- Function: shaft and pinion that drive the output gear of a servo.
- Datum: underside of the output gear, z = 0, on this part's own axis.
- Output gear: 33 teeth, module 0.5, no shift, 5 wide from z = 0, 11.0 away. Normal tooth force at stall: 632 N.
- A 36-tooth wheel sits on this part from z = 5.25 to 8.05, must be fixed to it and brings 1.6 N·m.
- Plain bushes of 3.0 bore, chamfered 0.3 at the mouths: z = −5.1 to −2.8, loaded with 380 N, and z = 8.3 to 11.8, loaded with 440 N.
- Another gear of 3.0 bore, chamfered 0.3 at its upper mouth, turns freely on this shaft between z = −2.8 and 0.
- About 260 rpm, greased.
- Quantity: 10,000 a year.

A separate pinion on a 3 mm pin would have only 0.65 mm of metal under its teeth. I cut the teeth on the shaft itself, so there is no rim to crack. It is turned from 16MnCr5 bar and hobbed. The wheel is pressed on and laser welded while both are soft; then the two are case-hardened as one and the journals are ground.

Ten teeth with a shift of +0.54 suit the 11.0 mm centres and thicken the roots. At the upper end the teeth are turned down to 5.4 mm over 2.9 mm. That leaves a ten-pointed key for the wheel and a shoulder for it to stop on.

Both journals are 2.99 mm across. The lower one is 5 mm long, because it carries the free gear before it reaches its bush. The bush load acts 3.9 mm below the shoulder: 380 × 3.9 / 2.62 = 570 MPa in bending, which is why the journal is hardened and meets the shoulder in a 0.3 mm fillet.

CAD program (CadQuery, mm):

```python
"""Third pinion."""

import math
import cadquery as cq

LEAD_IN = 0.3
MESH_4 = (0.5, 10, 33, 0.54, 0)
PRESSURE_ANGLE, TOPPING, BACKLASH = 20, 0.05, 0.01  # the tips are turned down by this share of a module; each tooth is thinned by the backlash
GEAR_GAP = 0.25
FIRST_W, SECOND_W, THIRD_W, OUTPUT_W = 1, 1.3, 2.8, 5  # face widths
THIRD_STUB_D = 5.4
PINION_PROUD = 0.1
CENTRE_BORE = 3
JOURNAL_PLAY = 0.01
JOURNAL_FILLET = 0.3
BUSH_L = 2.3
LONG_BUSH_L = 3.5
BUSH_PROUD = 0.2
JOURNAL_L, LONG_JOURNAL_L = BUSH_L - PINION_PROUD, LONG_BUSH_L - PINION_PROUD
FIRST_Z = BUSH_PROUD
SECOND_Z = FIRST_Z + FIRST_W + GEAR_GAP
OUTPUT_Z = SECOND_Z + SECOND_W + GEAR_GAP  # the part's own z = 0; the heights from FIRST_Z to PINION_TOP count from the gear room's floor, 3.0 below it
THIRD_Z = OUTPUT_Z + OUTPUT_W + GEAR_GAP
PINION_TOP = THIRD_Z + THIRD_W + PINION_PROUD
FIRST_PINION_L = OUTPUT_Z - FIRST_Z
THIRD_PINION_L = PINION_TOP - OUTPUT_Z
THIRD_JOURNAL_L = FIRST_PINION_L + JOURNAL_L


def polar(radius, angle):
    return radius * math.cos(math.radians(angle)), radius * math.sin(math.radians(angle))


def pinion_of(mesh):
    """Module, teeth and shift."""
    return mesh[0], mesh[1], mesh[3]


def tip_d(module, teeth, shift):
    return module * (teeth + 2 + 2 * shift - 2 * TOPPING)


def root_d(module, teeth, shift):
    return module * (teeth - 2.5 + 2 * shift)


def gear_outline(module, teeth, shift):
    """Involute teeth with round roots, the first one on +X."""
    tip_r, root_r = tip_d(module, teeth, shift) / 2, root_d(module, teeth, shift) / 2
    alpha, pitch_r, step = math.radians(PRESSURE_ANGLE), module * teeth / 2, 360 / teeth
    base_r = pitch_r * math.cos(alpha)
    thickness = module * (math.pi / 2 + 2 * shift * math.tan(alpha)) - BACKLASH

    def half_angle(radius):
        roll = math.acos(min(base_r / radius, 1))
        return math.degrees(thickness / (2 * pitch_r) + math.tan(alpha) - alpha - math.tan(roll) + roll)

    foot_r = root_r + 0.3 * module
    radii = [foot_r + (tip_r - foot_r) * k / 4 for k in range(5)]
    outline = cq.Workplane("XY").moveTo(*polar(foot_r, -half_angle(foot_r)))
    for k in range(teeth):
        middle = k * step
        rising = [polar(r, middle - half_angle(r)) for r in radii]
        falling = [polar(r, middle + half_angle(r)) for r in reversed(radii)]
        outline = (
            outline.spline(rising[1:], includeCurrent=True)
            .threePointArc(polar(tip_r, middle), falling[0])
            .spline(falling[1:], includeCurrent=True)
            .threePointArc(polar(root_r, middle + step / 2), polar(foot_r, middle + step - half_angle(foot_r)))
        )
    return outline.close()


def stub_teeth(mesh, length, stub_d, stub_l):
    """A pinion's teeth, turned down at the top end, where the wheel sits"""
    turning = (
        cq.Workplane("XZ")
        .polyline([
            (stub_d / 2 - LEAD_IN, length),
            (stub_d / 2, length - LEAD_IN),
            (stub_d / 2, length - stub_l),
            (stub_d, length - stub_l),
            (stub_d, length),
        ])
        .close()
        .revolve(360, (0, 0), (0, 1))
    )
    return gear_outline(*pinion_of(mesh)).extrude(length).cut(turning)


def journal(bore, length, play=JOURNAL_PLAY):
    """A shaft end for that bore, filleted into a shoulder at the origin, toward +Z"""
    radius = (bore - play) / 2
    return (
        cq.Workplane("XZ")
        .moveTo(0, 0)
        .lineTo(0, length)
        .lineTo(radius - LEAD_IN, length)
        .lineTo(radius, length - LEAD_IN)
        .lineTo(radius, JOURNAL_FILLET)
        .tangentArcPoint((radius + JOURNAL_FILLET, 0), relative=False)
        .close()
        .revolve(360, (0, 0), (0, 1))
    )


result = (
    stub_teeth(MESH_4, THIRD_PINION_L, THIRD_STUB_D, THIRD_W + PINION_PROUD)
    .union(journal(CENTRE_BORE, THIRD_JOURNAL_L).rotate((0, 0, 0), (1, 0, 0), 180))
    .union(journal(CENTRE_BORE, LONG_JOURNAL_L).translate((0, 0, THIRD_PINION_L)))
)
```
